Seat for the automatic valves of a plunger pump: 3,600 a year, all alike. Each works in water at up to 45 °C, about eleven times a second.

Heights are from the floor of the valve's pocket, which is coated cast aluminium:
- The pocket is 68 mm wide, with a 40 mm port in its floor.
- A flat disc, 44.4 mm across, closes at a height of 10.4 mm.
- A sheet cage with a 45 mm bore, flared at its foot with a 4.5 mm radius, guides the disc. It must be centred on the seat within 1 mm. The underside of its 60 mm flange is at 5.15 mm.
- A rubber ring clasps the rims of seat and cage together; its groove is 60 mm in diameter and its lips have a 54 mm bore.

When shut, the valve holds 35 bar from above. When open, it passes up to 4.8 L/s.

The disc hammers this face all season in water, so it is stainless 420, turned, hardened and ground flat.

A 36 mm bore keeps the water at 4.8 L/s / 1,018 mm² = 4.7 m/s, and it opens to 39 mm at the foot to meet the port. The sealing land runs from 36 to 41 mm. At 35 bar the disc presses on it with 4.6 kN, or 15 MPa.

A 60 mm flange, 3 mm thick, matches the cage's rim for the rubber ring. Above it a 44.6 mm spigot stands in the cage's flared foot and centres it within about 0.6 mm; the bevel at its top leads the cage on.

Pressure over the flange pushes the seat down with 3.5 MPa x 2,827 mm² = 9.9 kN. The foot is 49 mm across, so it bears on the aluminium between 40 and 49 mm, at about 16 MPa.

The part in CadQuery (millimetres):

```python
"""Valve seat. z = 0 is at half the depth of the 8.8 mm deep pocket, 4.4 mm above its floor."""

import cadquery as cq

POCKET_DEEP = 8.8
SEAT_Z = 6
RIM_D = 60
SEAT_OUT = [(49, -POCKET_DEEP / 2), (50, -3.9), (50, -2.25), (RIM_D, -2.25), (RIM_D, 0.75), (44.6, 0.75), (44.6, 3.5), (41, SEAT_Z)]
SEAT_IN = [(39, -POCKET_DEEP / 2), (36, -2), (36, SEAT_Z)]


def turned(outside, inside):
    """A round solid along z."""
    return (
        cq.Workplane("XZ")
        .polyline([(d / 2, z) for d, z in outside + inside[::-1]])
        .close()
        .revolve(360, (0, 0, 0), (0, 1, 0))
    )


result = turned(SEAT_OUT, SEAT_IN)
```
